The robot's head doesn't move; it just needs a post to stand on. Below is the torso's top plate, 8 mm aluminium, which you may drill and tap. Measured from the post's centre, the plate is solid for 40 mm to each side, 48 mm forward and 42 mm back. The radio's bracket stands on its front 10 mm, which leaves 38 mm free forward. The head's foot sits on the post 102 mm above the plate and is held by two M4 screws, 24 mm apart across the body. Its cuff, with a 46.5 mm bore, reaches down round the post to 65 mm above the plate.

A painted cover is lowered over the post afterwards. It has a 69 mm hole, about 60 mm above the plate. Above it the cuff hides the post and shows as the neck.

Load is small: the 0.5 kg head, about 210 mm above the plate, shaken at 2.5 g. It stands in the open and gets wet. Thirty a year.

A round post with a flange is a lathe job, and 6061-T6 is ample here. The head pushes with 0.5 × 2.5 × 9.81 = 12 N, or 2.6 N m at the plate, which is under 1 MPa in the tube. The head's cuff therefore sets the size: 46 mm outside, 0.5 mm under its bore, which also lets the cover's 69 mm hole pass with 11.5 mm all round. The 40 mm bore takes out weight.

The top is left 14 mm thick, so that the two M4 threads can be blind.

The flange is 72 mm across and 5 mm thick, and fits on the plate's solid area, 2 mm clear of the radio's bracket. Four M5 screws stand on a 59 mm circle. Their 8.5 mm heads clear the tube by 2 mm and stay inside the flange's edge. The part is anodised black against weather.

The part in OpenSCAD (millimetres):

```openscad
// Neck. Its axis is Z and it stands on the plate's top at z = 574; forward is -x.

$fn = 96;

PITCH = 0.7;      // M4
CLEARANCE = 5.5;  // M5
LEAD_IN = 0.4;

TOP = 574;
NECK_D = 46;
NECK_FOOT = [72, 5];
NECK_TOP = 676;
NECK_BOLTS_ACROSS = 59;
HEAD_BOLT_D = 4;
HEAD_BOLT_LENGTH = 16;
HEAD_BOLT_GRIP = 8;
HEAD_BOLTS_Y = [-12, 12];

BORE_D = NECK_D - 6;
CAP = 14;
CHAMFER = 1;
eps = 0.01;

module body() {
    z0 = TOP;
    z1 = TOP + NECK_FOOT[1];
    foot_r = NECK_FOOT[0] / 2;
    neck_r = NECK_D / 2;
    rotate_extrude()
        polygon([
            [BORE_D / 2, z0],
            [foot_r - LEAD_IN, z0],
            [foot_r, z0 + LEAD_IN],
            [foot_r, z1 - LEAD_IN],
            [foot_r - LEAD_IN, z1],
            [neck_r, z1],
            [neck_r, NECK_TOP - CHAMFER],
            [neck_r - CHAMFER, NECK_TOP],
            [0, NECK_TOP],
            [0, NECK_TOP - CAP],
            [BORE_D / 2, NECK_TOP - CAP]
        ]);
}

// Clearance holes through the foot.
module clear() {
    for (a = [45 : 90 : 315])
        rotate([0, 0, a])
            translate([NECK_BOLTS_ACROSS / 2, 0, TOP - eps])
                cylinder(d = CLEARANCE, h = NECK_FOOT[1] + 2 * eps);
}

// Tapped holes: blind with room past the screw's tip and under the tap.
module tap() {
    deep = ceil(2 * (HEAD_BOLT_LENGTH - HEAD_BOLT_GRIP + 1.6 * PITCH)) / 2;
    for (y = HEAD_BOLTS_Y)
        translate([0, y, NECK_TOP]) {
            translate([0, 0, -deep])
                cylinder(d = HEAD_BOLT_D, h = deep + eps);
            translate([0, 0, -deep - 2 * PITCH])
                cylinder(d = HEAD_BOLT_D - PITCH, h = 2 * PITCH + eps);
        }
}

difference() {
    body();
    clear();
    tap();
}
```
